Design the shaft of a 100 W servo motor for a robot's wrist. Zero is the motor's front face.

In front of it, a belt pulley with a 7 mm bore starts at 3.5 mm and needs support to 16.5 mm; it is bonded on and has two M3 set screws, 90° apart. Behind it, two 8 × 16 × 5 bearings lie at 2.5 to 7.5 mm and 39.5 to 44.5 mm. The rotor between them has a 10.04 mm bore, is 20 mm long and is centred at 24 mm. Further back come a brake hub at 51 to 62 mm and an encoder hub at 66.5 to 70.5 mm. Both are bonded on and have D-shaped bores, 7.02 mm with the flat 3.02 mm from the axis. Peak torque is 0.47 N m, at up to 3,800 rpm, reversing all day. We need 4,500 a year.

Everything on this shaft goes on from one end or the other, so it is thickest in the middle and steps down both ways. The 10 mm core carries the bonded rotor, and its two shoulders, 32 mm apart, locate the bearings. The seats are 8.008 mm, a light press in the inner rings.

Both ends are 6.98 mm, so the pulley and the two hubs slide on. Each end has a flat 0.5 mm deep. At the tail it turns the brake and encoder hubs; at the nose one of the pulley's set screws bears on it. The flats stop 0.5 mm short of the shoulders. Even on a 6.5 mm circle, the size across the flat, the shear stress is 16 × 470 / (π × 6.5³) = 9 MPa. The belt bends the nose harder, and to and fro with every turn. On the smallest pulley, of 12.9 mm pitch radius, the peak torque takes a pull of 470 / 12.9 = 36 N; with the belt's tension, allow twice that, 72 N, at mid-belt, 9.5 mm in front of the shoulder. That gives 32 × 72 × 9.5 / (π × 6.5³) = 25 MPa, or about 75 MPa if the sharp corner triples it. C45 endures some 250 MPa in bending, so plain C45 will do. The shaft is 87 mm long, turned and then ground on its fits.

The model, in build123d:

```python
"""Motor shaft 100."""

from collections import namedtuple
from functools import cache
from build123d import *

BEARING_GRIP = 0.008
WAVE_WASHER = 1
LEAD_IN = 0.5
Motor = namedtuple("Motor", "watts square corner circle screw shield spigot frame stator air bearing core shaft pilot brake teeth_from teeth_wide hub slots grams")
MOTOR_100 = Motor(100, 40, 4, 46, 3, 6, 1.5, 36, 36, 20, (8, 16, 5), 10, 7, 20, 18, 9.5, 7, 14, ((8, -29), (8, 29)), (150, 30, 120))
MOTOR_TAIL = 7
SHAFT_FLAT = 0.5
SHIELD_PILOT = 2
PINION_FROM = 3.5


def block(x0, x1, y0, y1, z0, z1):
    return Solid.make_box(x1 - x0, y1 - y0, z1 - z0, Plane((x0, y0, z0)))


def rod(d, z0, z1, at=(0, 0), d1=None):
    """A cylinder along z, or a cone that ends at the diameter d1."""
    plane = Plane((*at, z0))
    return Solid.make_cylinder(d / 2, z1 - z0, plane) if d1 is None else Solid.make_cone(d / 2, d1 / 2, z1 - z0, plane)


def motor_long(motor):
    return 2 * motor.shield + motor.frame


def bearing_z(motor):
    """Where the front bearing's inner side lies."""
    return -motor.shield - motor.spigot


def shaft_steps(motor):
    """Diameter, from and to of each length of the shaft, from its tail to its nose."""
    rear, inner = -motor_long(motor), bearing_z(motor)
    stations = [rear - motor.brake - 4.5, rear - SHIELD_PILOT, rear - inner + WAVE_WASHER, inner, PINION_FROM, motor.teeth_from + motor.teeth_wide]
    seat = motor.bearing[0] + BEARING_GRIP
    return list(zip((MOTOR_TAIL - 0.02, seat, motor.core, seat, motor.shaft - 0.02), stations, stations[1:]))


@cache
def motor_shaft(motor):
    steps = shaft_steps(motor)
    with BuildPart() as shaft:
        add([rod(*step) for step in steps])
        chamfer([shaft.edges().sort_by(Axis.Z)[k] for k in (0, -1)], LEAD_IN)
        add([block(d / 2 + 0.01 - SHAFT_FLAT, d, -d, d, z0 + (z0 > 0) * 0.5 - (z0 < 0), z1 + (z0 > 0) - (z0 < 0) * 0.5) for d, z0, z1 in (steps[0], steps[-1])], mode=Mode.SUBTRACT)
    return shaft.part


result = motor_shaft(MOTOR_100)
```
